Please design the column under the raised rear foot of a hydraulic support. Datum: the middle of the column's foot, on the upper face of a steel base plate. The underside of a horizontal seat plate lies 293.1 mm above it.

The foot's pivot is on the same vertical line, 399 mm up. A cylinder pushes down and rearward on it with up to 49.9 kN, about 40° from level. Two beams brace the seat forward, but I want the column to survive without them.

An oil distribution block hangs on the column's front, held by four M8 screws at 35 mm either side of the middle, 69.3 and 119.3 mm up. The column's front face must be 75 mm ahead of the datum. It stands outdoors; a 22 mm hole through the base plate, at the datum, drains it. We need three a year.

The push splits into 32 kN down and 38 kN to the rear. Without the beams, the side force at 399 mm bends the foot with 15.2 kNm.

The front face 75 mm ahead of the datum suggests a 150 mm square hollow section, centred. With an 8 mm wall its modulus is about 193 cm³, so bending gives 79 MPa and the vertical load another 7 MPa. S355 carries that easily, and the section welds to both plates all round.

The column is sawn square to 293.1 mm, so the saw cut sets the height of the foot. The oil block's four M8 holes are tapped straight through the front wall. Eight millimetres give over six turns of thread, enough for a hanging block, and no nut has to be reached inside a closed tube. Rain that creeps in past the threads runs out through the hole in the base plate, which the weld round the column's foot leaves open. The holes lie on the flat of the face, well inside the 16 mm corner radii.

The model, in build123d:

```python
"""Post."""

import math
from typing import NamedTuple
from build123d import *

class Thread(NamedTuple):
    d: float
    pitch: float
    core: float


M8 = Thread(8, 1.25, 6.8)
DRILL_POINT, POINTED_DRILLS = 140, 25  # wider drills are flat-bottomed
LEAD_IN = 0.8
PLUS_Y = (0, 1, 0)


class Holes(NamedTuple):
    """Like holes that enter at spots and run along way."""
    kind: str
    spots: list
    way: tuple
    d: float
    depth: float
    thread: Thread = None
    thread_depth: float = 0
    slope: float = 0


def tapped(spots, way, thread, thread_depth, depth=None):
    return Holes("tapped", spots, way, thread.core, depth or math.ceil(thread_depth + 3 * thread.pitch), thread, thread_depth)


def point_length(d):
    return d / 2 / math.tan(math.radians(DRILL_POINT / 2)) if d <= POINTED_DRILLS else 0


def flare(length, slope):
    """What a cone gains in radius."""
    return length * math.tan(math.radians(slope))


def cut_holes(table):
    for holes in table:
        r, depth = holes.d / 2, holes.depth
        wall = [(r, 0), (r, depth), (0, depth + (0 if holes.kind in ("recessed", "fitted", "coned") else point_length(holes.d)))]
        if holes.kind == "tapped":
            full = holes.thread_depth
            wall[:2] = [(holes.thread.d / 2, 0), (holes.thread.d / 2, full), (r, full)] + [(r, depth)] * (depth > full)
        if holes.kind in ("fitted", "reamed"):
            wall[:1] = [(r + LEAD_IN, 0), (r, LEAD_IN)]
        if holes.kind == "coned":
            wall[0] = (r + flare(depth, holes.slope), 0)
        cutter = Solid.revolve(Face(Wire.make_polygon([(0, 0, 0), *((x, 0, z) for x, z in wall)])), 360, Axis.Z)
        with Locations(*(Plane(spot, z_dir=holes.way) for spot in holes.spots)):
            add(cutter, mode=Mode.SUBTRACT)


def both_x(*points):
    return [(s * p[0], *p[1:]) for p in points for s in (-1, 1)]


FOOT_SPACING = 1200
LEG = 1300
PLATE = 12.7
THICK_PLATE = 19.05
PAD_T = 25
PAD_CHANNEL = 3
PIVOT_HEIGHT = 65  # over the pad's channel
FOOT_Z = PLATE + PAD_T - PAD_CHANNEL + PIVOT_HEIGHT
FRONT_RISE = math.sqrt(LEG**2 - (FOOT_SPACING / 2) ** 2)
FOOT_DEPTH = FOOT_SPACING * math.sqrt(3) / 2
FRAME_TILT = math.asin(FOOT_DEPTH / 3 / FRONT_RISE)  # equal legs, the front pair upright
REAR_FOOT = Vector(0, FOOT_DEPTH * math.cos(FRAME_TILT), FOOT_Z + FOOT_DEPTH * math.sin(FRAME_TILT))
POST, POST_WALL, POST_R = 150, 8, 16
SEAT_TOP = REAR_FOOT.Z - PIVOT_HEIGHT + PAD_CHANNEL - PAD_T
POST_LENGTH = round(SEAT_TOP - PLATE - THICK_PLATE, 2)
DISTRIBUTION_Z = 30
DISTRIBUTION_SCREWS = both_x((35, 52), (35, 102))


def box_section(w, h, wall, r):
    with BuildSketch() as section:
        RectangleRounded(w, h, r)
        RectangleRounded(w - 2 * wall, h - 2 * wall, r - wall, mode=Mode.SUBTRACT)
    return section.sketch


POST_HOLES = [tapped([(x, -POST / 2, DISTRIBUTION_Z + z - PLATE) for x, z in DISTRIBUTION_SCREWS], PLUS_Y, M8, POST_WALL, POST_WALL)]

with BuildPart() as part:
    extrude(box_section(POST, POST, POST_WALL, POST_R), amount=POST_LENGTH)
    cut_holes(POST_HOLES)

result = part.part
```
